We need the stand for an upright bench prosthetic arm, 30 a year. Measure from the table: z up, x toward the arm's thumb side, y toward its back.

The arm sits on a flat deck with its underside at z = 72. M4 screws come down through it at (20, −28), (31.5, −25), (20, 22.5) and (47, 0), and reach 7.2 mm below it. Two 7 mm electrode plugs hang to z = 62 at (−0.5, 13.7) and (28.5, 13.7), and are pulled out downward. Screws with 9 mm washers at (49, ±19) must stay reachable from below. The forearm's wall surrounds the deck out to x = 66 and comes down to z = 68 on that side; beyond it there is free space.

On the training bench the stand is held by M4 screws from underneath, placed where you like. Someone then pushes the arm toward +y with 50 N at z = 386. Dry rooms.

The push makes 50 N × 386 mm = 19.3 N m at the table, so stiffness across y comes first. A web 22 mm deep in y carries the arm. At z = 42 it is 14 mm thick and would see 15 MPa if it worked alone.

Three posts, 11 mm thick and tapering to 7.5 mm, splay to feet 66 mm apart in y. A yoke of 7 × 16 mm bars ties their heads to the web, and a haunch blends into it with a 20 mm radius. The bars pass 1.5 mm from the nearer plug.

At 30 a year I print it in PLA, solid, because the web is loaded across its layers. It prints head down, so the posts grow out of the yoke.

Six bores, 5 × 9.5 mm, take M4 inserts: four on top and two in the sole. One of those two lies in a 19 mm high block, which gives it depth. There are also a leaning tab, ring grooves on the posts and a small stud.

The part in build123d (millimetres):

```python
"""Base bracket."""

from build123d import *

M4_INSERT_D = 5
M4_INSERT_HOLE = 9.5
DECK_Z = 72
FOOT = (53, 73.5, -24, 14, 5.5)  # under the block: x from, x to, y from, y to, thickness
POSTS = [(20, -28), (31.5, -25), (20, 22.5)]  # their heads; the third stands behind the first
POST_FEET = [(17.5, -33), (37.5, -29), (17.5, 33)]  # they are splayed, and stand on the table
POST_D, POST_FOOT_D, POST_TAPER = 11, 7.5, 26
POST_RINGS, POST_RING_DEEP = (6.5, 14.5), 0.7
YOKE_W, YOKE_T, YOKE_AT = 7, 16, (41, -7)  # it ties the posts' heads to each other and to the web, inside the shell
HAUNCH_Z, HAUNCH_R = 40, 20  # a haunch under the yoke meets the web at this height, and blends into it; the electrode plugs' side stays free
WEB = [(44, 0), (59, 0), (59.5, 28), (74.5, DECK_Z), (70.5, DECK_Z), (59, 46), (55, 42), (53, DECK_Z), (39, DECK_Z)]  # x, z of the web with its tab
WEB_W, WEB_SCREW = 22, (47, 0)
LEGS = [*POSTS, WEB_SCREW]  # each has an insert for the deck
BENCH_SCREWS = [(51, 4), (62, -14)]  # inserts in the sole, for M4 screws from under the bench
BLOCK = (54, 69, -21, 11, 19)  # x from, x to, y from, y to, top
BLOCK_STUD = (58.5, 13.5)
UP = (Align.CENTER, Align.CENTER, Align.MIN)
DOWN = (Align.CENTER, Align.CENTER, Align.MAX)


def seat(point, outward, x_dir=None):
    """A frame on a face, z pointing out of it."""
    return Plane(point, x_dir=x_dir, z_dir=outward).location


def post(head, foot):
    """Tapered toward the table, with two rings; it runs on past both ends."""
    def radius(z):
        return (POST_FOOT_D + (POST_D - POST_FOOT_D) * z / POST_TAPER) / 2

    with BuildPart() as leg:
        with BuildSketch(Plane.XZ):
            Polygon((0, -2), (radius(-2), -2), (POST_D / 2, POST_TAPER), (POST_D / 2, DECK_Z + 2), (0, DECK_Z + 2), align=None)
            fillet(vertices().filter_by_position(Axis.Y, 0, DECK_Z), 200)
            with Locations(*[(radius(z), z) for z in POST_RINGS]):
                Circle(POST_RING_DEEP, mode=Mode.SUBTRACT)
        revolve(axis=Axis.Z)
    return seat(foot, Vector(*head, DECK_Z) - Vector(foot)) * leg.part


BELOW = (0, 0, -1)
LEG_SEATS, BENCH_SEATS = [Pos(x, y, DECK_Z) for x, y in LEGS], [seat((x, y, 0), BELOW) for x, y in BENCH_SCREWS]

with BuildPart() as bracket:
    with BuildSketch(Plane.XZ):
        Polygon(*WEB, align=None)
        fillet(vertices().filter_by_position(Axis.Y, 20, DECK_Z - 1), 1.5)
    extrude(amount=WEB_W / 2, both=True)
    for x0, x1, y0, y1, top in (FOOT, BLOCK):
        with BuildSketch():
            with Locations(((x0 + x1) / 2, (y0 + y1) / 2)):
                RectangleRounded(x1 - x0, y1 - y0, 2)
        extrude(amount=top)
    with Locations(Plane((BLOCK_STUD[0], BLOCK[2], BLOCK_STUD[1]), z_dir=(0, -1, 0))):
        Cone(2.2, 1, 1.2, align=UP)
    with BuildSketch(Plane.XY.offset(DECK_Z)):
        for a, b in ((POSTS[0], POSTS[1]), (POSTS[0], POSTS[2]), (POSTS[1], YOKE_AT), ((POSTS[0][0], WEB_SCREW[1]), WEB_SCREW)):
            SlotCenterPoint((Vector(a) + Vector(b)) / 2, b, YOKE_W)
    extrude(amount=-YOKE_T)
    with BuildSketch(Plane.XZ.offset(WEB_W / 2)):  # the haunch
        bar, toe = POSTS[0][0], Vector(WEB[0]) + (Vector(WEB[-1]) - Vector(WEB[0])) * HAUNCH_Z / DECK_Z
        Polygon(WEB[0], (WEB_SCREW[0], DECK_Z), (bar, DECK_Z), (bar, DECK_Z - YOKE_T), toe, align=None)
        fillet(vertices().sort_by(Axis.Y)[1], HAUNCH_R)
    extrude(amount=-(WEB_W + YOKE_W) / 2)
    for head, foot in zip(POSTS, POST_FEET):
        add(post(head, foot))
    Box(200, 200, DECK_Z, align=UP, mode=Mode.INTERSECT)
    with Locations(*LEG_SEATS, *BENCH_SEATS):
        Cylinder(M4_INSERT_D / 2, M4_INSERT_HOLE, align=DOWN, mode=Mode.SUBTRACT)

result = bracket.part
```
